- Four of these carry a bench pump and keep it from wandering on a smooth bench while its crank shakes it about 26 times a second.
- Weight on each: 5.9 kg × 9.81 / 4 = 14.5 N. When the pump is lifted off, the handle may pull with 110 N. Less the weight, that is 52 N, which the last foot to let go may take alone.
- Above: a round pad on the housing, 8.2 mm across, standing 2 mm below the housing floor, with an M4 thread 7.5 mm deep.
- The foot is carried by a bought M4 × 8 stud with a flat head, 10 mm across and 1.2 mm thick. 5 mm of its thread must stand out at the top.
- Indoor use, 5 to 40 °C.
- Needed: 40,000 a year.

Weight alone gives only 14.5 N a foot to hold the pump against shaking, so the foot is a suction cup. It is 42 mm across and hollowed 1.6 mm deep, with a flat sealing rim 1.5 mm wide. Pressing the pump down drives air out of the hollow. The grip is still to be tested.

Natural rubber is moulded round the stud and bonded to it in the cure. The cup thins from 2.7 mm near the neck to 1.2 mm at the edge, so the edge yields first and follows the bench.

The stud's head lies 3 mm below the top, with 1.7 mm of rubber under it, so steel never meets the bench. Lifting presses the head's upper face into the rubber above it with 52 N / 66 mm² = 0.8 MPa. The neck is 12 mm wide at the top and covers the whole 8.2 mm pad.

CAD program (OpenSCAD, mm):

```openscad
// Suction foot.

$fn = 96;

FOOT_D = 42;
FOOT_H = 7.5;
STUD_Z = 4.5;

r = FOOT_D / 2;

// The solid that an outline of [radius, z] sweeps round z.
module turned(points) {
    rotate_extrude() polygon(points);
}

// head: its outline from the shank up.
module screw(d, length, head) {
    turned(concat(
        [[0, -length], [0.38 * d, -length], [d / 2, 0.12 * d - length]],
        head,
        [[0, head[len(head) - 1][1]]]
    ));
}

module foot_stud() {
    screw(4, 8, [[2, 0], [5, 0], [5, 1.2]]);
}

module foot() {
    difference() {
        turned([
            [0, 1.6], [5, 1.6], [r - 1.5, 0], [r, 0], [r, 1.2],
            [8, 4], [6.5, 5], [6, FOOT_H], [0, FOOT_H]
        ]);
        translate([0, 0, STUD_Z]) rotate([180, 0, 0]) foot_stud();
    }
}

foot();
```
